This is the main body of the right-hand sprung arm that presses a robot's drive wheel down; 40 are needed a year. Take x from the robot's centre line, y from the wheel shaft and z from the top of two bearing pads welded beneath at x 60 and 205. The pads' M10 bolts, at y ±52.5, stand 1 mm proud. A 30 mm pivot tube crosses at y 300, z 33.5, between lugs at x 18.5 and 237.5. A 58 mm spring passes upright at x 185, y -110, and stands at z -39 in a trough welded beneath, pushing it down with up to 570 N; the wheel pushes up with 900 N. A motor plate hangs beneath at x 111, y 209. M6 guard screws enter from below at x 144, y -63 and 279. The arm swings 3° up and 4° down under a frame at z 65. A welded cover will close its top against twist.

A channel gives a flat base for the pads and two walls for the pivot tube. It is folded from 3 mm S235, 208 mm wide and 475 mm long, which leaves over 5 mm to each lug.

The walls are 55 mm high at the pivot end, where the tube needs metal round its 30.3 mm holes. At 3° up, the far end rises by 24 mm and a 55 mm wall would strike the frame. The walls therefore taper from y 150 down to 36 mm at the end, which leaves 2 mm at the tightest point.

The base has a 66 mm hole for the spring, four 11 mm holes for the bolt tips and two 9 mm holes for M6 rivet nuts. Two 70 mm holes save weight and let water out. All are cut flat, before folding.

CAD program (FreeCAD, mm):

```python
"""Swing arm."""

import FreeCAD as App
import Part
from FreeCAD import Vector

CLEAR = {3: 3.4, 4: 4.5, 5: 5.5, 6: 6.6, 8: 9, 10: 11}  # clearance holes
RIVET_NUT = {4: (6, 10), 6: (9, 12), 8: (11, 14)}  # hole, length
RAIL_X = 185
AXLE_Z = 125
BLOCK_H = 36.5
BLOCK_BOLTS = 105
BLOCK_Z, INNER_BLOCK_X, OUTER_BLOCK_X = AXLE_Z + BLOCK_H, 60, 205
PAD_BOLTS = [(x, s * BLOCK_BOLTS / 2) for x in (INNER_BLOCK_X, OUTER_BLOCK_X) for s in (-1, 1)]
PAD_T = 12
ARM_X, ARM_Y, ARM_T, ARM_HIGH, ARM_LOW, ARM_TAPER_Y = (24, 232), (-150, 325), 3, 55, 36, 150
ARM_Z = BLOCK_Z + PAD_T
PIVOT_Y = 300
PIVOT_Z = 207
PIVOT_TUBE_D = 30
SPRING_Y = -110
SPRING_HOLE = 66
GUARD_X = (120, 168)
GUARD_Y = (-50, 266)
GUARD_SCREWS = [(sum(GUARD_X) / 2, GUARD_Y[0] - 13), (sum(GUARD_X) / 2, GUARD_Y[1] + 13)]


def rounded_box(width, length, height, r, corner):
    """A box with its two lower edges along Y rounded."""
    box = Part.makeBox(width, length, height, corner)
    edges = [
        e for e in box.Edges
        if abs(e.BoundBox.YLength - length) < 0.01 and abs(e.CenterOfMass.z - corner.z) < 0.01
    ]
    return box.makeFillet(r, edges)


def channel(width, depth, length, t, r):
    """A folded U by its outside sizes, its web on the first axis and its legs up."""
    outside = rounded_box(width, length, depth, r + t, Vector(-width / 2, 0, 0))
    inside = rounded_box(width - 2 * t, length, depth, r, Vector(-width / 2 + t, 0, t))
    return outside.cut(inside)


def holes(axis, d, span, at):
    """Cylinders along an axis: their places read y, z for X; x, y for Z."""
    depth = span[1] - span[0]
    if axis == "X":
        return [Part.makeCylinder(d / 2, depth, Vector(span[0], y, z), Vector(1, 0, 0)) for y, z in at]
    return [Part.makeCylinder(d / 2, depth, Vector(x, y, span[0]), Vector(0, 0, 1)) for x, y in at]


middle = sum(ARM_X) / 2
part = channel(ARM_X[1] - ARM_X[0], ARM_HIGH, ARM_Y[1] - ARM_Y[0], ARM_T, ARM_T)
part = part.translated(Vector(middle, ARM_Y[0], 0))

taper = Part.makePolygon([
    Vector(ARM_X[0], ARM_Y[0], ARM_LOW),
    Vector(ARM_X[0], ARM_TAPER_Y, ARM_HIGH),
    Vector(ARM_X[0], ARM_Y[0], ARM_HIGH),
    Vector(ARM_X[0], ARM_Y[0], ARM_LOW),
])
part = part.cut(Part.Face(taper).extrude(Vector(ARM_X[1] - ARM_X[0], 0, 0)))

cutters = holes("X", PIVOT_TUBE_D + 0.3, ARM_X, [(PIVOT_Y, PIVOT_Z - ARM_Z)])
cutters += holes("Z", SPRING_HOLE, (0, ARM_T), [(RAIL_X, SPRING_Y)])
cutters += holes("Z", RIVET_NUT[6][0], (0, ARM_T), GUARD_SCREWS)
cutters += holes("Z", CLEAR[10], (0, ARM_T), PAD_BOLTS)  # room for the tips of the bearings' bolts
cutters += holes("Z", 70, (0, ARM_T), [(middle - 55, y) for y in (120, 220)])  # lighten and drain
for cutter in cutters:
    part = part.cut(cutter)

result = part.removeSplitter()
Part.show(result)
```
